The mannequin's hand is made of flat upright fingers that cross three level palm slices. Design the little finger; both hands use it, so we need 20 a year.

Measure down the forearm from the elbow axis, and outward from the inner face of the forearm's bone. The palm slices are 5 mm acrylic, up to 5% too thick, with mid-heights at 303, 318 and 333 mm. They reach from 24 to 62 mm outward. Each is slotted from its inner edge out to 45 mm, as wide as your part needs. The next finger ends about 404 mm down, and this one should be visibly shorter and hang relaxed, curling inward. People will catch hold of it: allow 50 N at the tip, sideways.

A sideways pull bends the finger about its lowest palm notch, so that section decides the sheet. The notches cut in from the back to 45 mm, to meet the palm's slots, and leave about 15 mm of width. The tip is some 56 mm further down. In 8 mm acrylic, 50 × 56 / (15 × 8² / 6) gives about 18 MPa, a quarter of what breaks it. I want that much in hand, because a notch corner raises the stress.

The notches are 5.3 mm wide for thick sheet, and cement fills the rest. The finger starts at 296 mm, just above the first palm slice, and ends near 390 mm, short of its neighbour. Its back and palm edges are smooth curves that bend inward from about 53 mm to 15 mm, joined by a round tip with no point to catch on clothes.

It is a flat laser-cut profile, so turning it over gives the other hand.

CAD program (build123d, mm):

```python
"""Little finger."""

from build123d import *

SHEET = 5
SLOT_SHARE = 1.06
STOUT_SHEET = 8  # the fingers: 18 MPa under a sideways pull of 50 N at the tip
SLOT = SHEET * SLOT_SHARE
EDGE = 0.4  # lead-in of every fitted hole
REAMER_ROOM = 0.7  # a blind hole is drilled this much deeper than it is reamed
SUNK = 0.2  # countersunk heads lie this far under the face
PALM_LEVELS = (303, 318, 333)
PALM_ROOT = 45
FINGERS = {  # places across the hand, back edge, palm edge
    "Finger": ((-14, 14), [(296, 52), (335, 55), (360, 49), (385, 31), (403, 9)], [(396, 3), (376, 17), (354, 26), (330, 28), (296, 29)]),
    "Little finger": ((27,), [(296, 51), (335, 53), (357, 47), (376, 33), (390, 17)], [(383, 11), (368, 22), (350, 28), (328, 30), (296, 31)]),
    "Thumb": ((-28,), [(296, 51), (320, 52), (339, 50), (354, 40), (368, 30)], [(363, 22), (348, 26), (332, 28), (314, 29), (296, 31)]),
}
THREAD_PITCH = {2.5: 0.45, 3: 0.5, 4: 0.7, 5: 0.8, 6: 1, 8: 1, 12: 1.75}  # M8 is the fine one
TAP_DRILL = {2.5: 2.05, 3: 2.5, 4: 3.3, 5: 4.2, 6: 5, 8: 7, 12: 10.2}
CLEARANCE = {2.5: 2.9, 3: 3.4, 4: 4.5, 5: 5.5, 6: 6.6}
UP, DOWN = (0, 0, 1), (0, 0, -1)
LOW = (Align.CENTER, Align.CENTER, Align.MIN)


def countersink(screw):
    """Diameter of the 90 degree countersink for an ISO 10642 head."""
    return 2.24 * screw + 2 * SUNK


def drilled_size(hole):
    """Diameter and full depth that the drill leaves, ahead of a tap or reamer."""
    if hole.kind == "tapped":
        return TAP_DRILL[hole.d], hole.depth + (0 if hole.through else 2 * THREAD_PITCH[hole.d])
    if hole.kind == "reamed":
        return round(hole.d - 0.2, 1), hole.depth + (0 if hole.through else REAMER_ROOM)
    return CLEARANCE[hole.d] if hole.kind == "sunk" else hole.d, hole.depth


def drill(holes):
    """Cuts the holes into the part that is being built."""
    for hole in holes:
        with Locations(Plane(hole.at, z_dir=hole.along)):
            d, depth = drilled_size(hole)
            Cylinder(d / 2, depth, align=LOW, mode=Mode.SUBTRACT)
            if hole.kind in ("tapped", "reamed"):
                Cylinder(hole.d / 2, hole.depth, align=LOW, mode=Mode.SUBTRACT)
            if hole.kind in ("reamed", "bored"):
                Cone(hole.d / 2 + EDGE, hole.d / 2, EDGE, align=LOW, mode=Mode.SUBTRACT)
            if hole.kind == "sunk":
                Cone(countersink(hole.d) / 2, d / 2, (countersink(hole.d) - d) / 2, align=LOW, mode=Mode.SUBTRACT)


def box_2d(x0, x1, y0, y1, mode=Mode.ADD, corner=0):
    with Locations(((x0 + x1) / 2, (y0 + y1) / 2)):
        if corner:
            RectangleRounded(abs(x1 - x0), abs(y1 - y0), corner, mode=mode)
        else:
            Rectangle(abs(x1 - x0), abs(y1 - y0), mode=mode)


def raise_2d(sketch, z0, z1, mode=Mode.ADD):
    extrude(Pos(0, 0, z0) * sketch, abs(z1 - z0), dir=UP if z1 > z0 else DOWN, mode=mode)


def plate(sketch, holes=(), thickness=SHEET):
    with BuildPart() as part:
        raise_2d(sketch, 0, thickness)
        drill(holes)
    return part.part


def notch(down, out):
    """Cuts the notch for one palm slice into the finger, whose X runs down the forearm and Y outward."""
    box_2d(down + SHEET / 2 - SLOT, down + SHEET / 2, out, out + 40, Mode.SUBTRACT)


def finger_lines(back, palm):
    outer = Spline(back)
    TangentArc(back[-1], palm[0], tangent=outer % 1)
    Spline(palm)


name = "Little finger"

_, back, palm = FINGERS[name]
with BuildSketch() as sketch:
    with BuildLine():
        finger_lines(back, palm)
        Line(palm[-1], back[0])
    make_face()
    for down in PALM_LEVELS:
        notch(down, PALM_ROOT)

result = plate(sketch.sketch, thickness=STOUT_SHEET)
```
